A robot's 22 kg battery must slide out sideways on to a trolley. Heights are from the runners' top, depths from the front face of the steel sill.

- Runners: two angles, 239 mm between their upright legs, each bearing 22 mm wide inside that.
- Sill: two posts, from 122.5 to 146 mm from the middle and 55 mm high, with M6 threads at ±134 mm from the middle, 41 mm high. Between the runners its edge lies 9 mm below their top.
- At the back, 387 mm deep, a 5 mm plate has two slots, 47 x 5 mm, at ±60 mm, centred 1.5 mm high.
- Battery: 228 x 380 x 160 mm, with M6 threads in its base on 160 x 320 mm. It starts 6 mm behind the sill's face.
- A bumper's top lies 6 mm below the runners' top, in the way out.
- It must hold against jolts of 3 g and be released from the front only. The rear can't be reached.
- Damp workshop air; 50 a year.

Only the front is reachable, so the rear holds itself. Two tongues, 40 mm wide, enter the slots as the tray slides home and keep it from lifting. At the front the sheet bends up and widens into two ears, which two M6 screws hold against the sill.

The floor is 237 mm wide, with 1 mm of play at each side, and the rear corners are chamfered 4 mm to find the way in. The battery is screwed from below through four 6.6 mm holes. Flat button heads, 3.3 mm high, still pass over the bumper.

In 3 mm S235 the floor spans 195 mm between the runners. The battery's 216 N bends it with 5.3 N m, about 9 MPa, and 28 MPa at 3 g. One laser-cut blank with one bend makes the tray. It is zinc plated, as paint would scrape off on the runners.

The part in build123d (millimetres):

```python
"""Battery tray. The runners' top is at z = 51 and the sill's front face at y = -272; +Y runs toward the back."""

import math
from build123d import *

CLEAR = {2: 2.4, 3: 3.4, 4: 4.5, 5: 5.5, 6: 6.6, 8: 9, 10: 11, 12: 12.5}
QUARTERS = [(-1, -1), (-1, 1), (1, 1), (1, -1)]
WEB_Y = 120
WEB_T = 5
COLUMN = 25
COLUMN_XS = (135, 470)
BATTERY_Y = -76
BATTERY_SCREWS = [(sx * 80, sy * 160) for sx, sy in QUARTERS]
DRAWER_W = 2 * COLUMN_XS[0] - COLUMN
DRAWER_Z = 48
DRAWER_Y = -272
DRAWER_T = 3
RUNNER_T = 3
BATTERY_Z = DRAWER_Z + RUNNER_T + DRAWER_T
DRAWER_EAR, DRAWER_SCREWS = 28, [(s * 134, 92) for s in (-1, 1)]
TONGUE_W, TONGUE_XS = 40, (-60, 60)  # two tongues hold the tray's far end down in the slots of the plate at the back
UP = (0, 0, 1)


def at(origin, z=UP, x=None):
    return Plane(origin, x_dir=x, z_dir=z).location


def drill(places, d, depth):
    with Locations(*places):
        Hole(d / 2, depth)


def holes(points, d):
    """Round holes in the sketch at hand."""
    with Locations(*points):
        Circle(d / 2, mode=Mode.SUBTRACT)


def flange(start, end, way, side, t, radius, leg, angle=90, lead=0):
    """Bends a flange on to a sheet's edge. start and end lie on the face that becomes the outside; the sheet runs on along way for lead,
    turns toward side round that outer radius, and goes on for leg."""
    start, way, side = Vector(start), Vector(way).normalized(), Vector(side).normalized()
    centre, a = start + way * lead + side * radius, math.radians(angle)
    point = lambda r, q: centre + (way * math.sin(q) - side * math.cos(q)) * r
    run = (way * math.cos(a) + side * math.sin(a)) * leg
    arcs = [Edge.make_three_point_arc(*(point(r, a * k / 2) for k in range(3))) for r in (radius, radius - t)]
    root = [point(radius, 0), start, start + side * t, point(radius - t, 0)]
    tip = [point(radius, a), point(radius, a) + run, point(radius - t, a) + run, point(radius - t, a)]
    lines = [Edge.make_line(p, q) for chain in (root, tip) for p, q in zip(chain, chain[1:]) if (p - q).length > 1e-6]
    add(Solid.extrude(Face(Wire(arcs + lines)), Vector(end) - start))


def drawer_ears():
    """How far the tray's ears and the sill's posts reach, sideways and upward."""
    x, z = DRAWER_SCREWS[1]
    return x + DRAWER_EAR / 2 - 2, z + DRAWER_EAR / 2


def drawer_screws():
    return [at((x, DRAWER_Y - DRAWER_T, z), (0, -1, 0)) for x, z in DRAWER_SCREWS]


half, bend, under, (ear, top) = DRAWER_W / 2 - RUNNER_T - 1, 2 * DRAWER_T, BATTERY_Z - DRAWER_T, drawer_ears()
front, back = DRAWER_Y - DRAWER_T + bend, WEB_Y - WEB_T - 0.5
with BuildPart() as tray:
    with BuildSketch(Plane.XY.offset(under)) as plan:
        with Locations((0, (front + back) / 2)):
            Rectangle(2 * half, back - front)
        chamfer(plan.vertices().group_by(Axis.Y)[-1], 4)
        with Locations([(x, back) for x in TONGUE_XS]):
            RectangleRounded(TONGUE_W, 2 * WEB_T, 3)
        holes([(x, BATTERY_Y + y) for x, y in BATTERY_SCREWS], CLEAR[6])
    extrude(amount=DRAWER_T)
    flange((-half, front, under), (half, front, under), (0, -1, 0), UP, DRAWER_T, bend, top - under - bend)
    with BuildSketch(Plane.XZ.offset(-DRAWER_Y)):
        with Locations((0, DRAWER_SCREWS[0][1])):
            RectangleRounded(2 * ear, DRAWER_EAR, 4)
    extrude(amount=DRAWER_T)
    drill(drawer_screws(), CLEAR[6], DRAWER_T)

result = tray.part
```
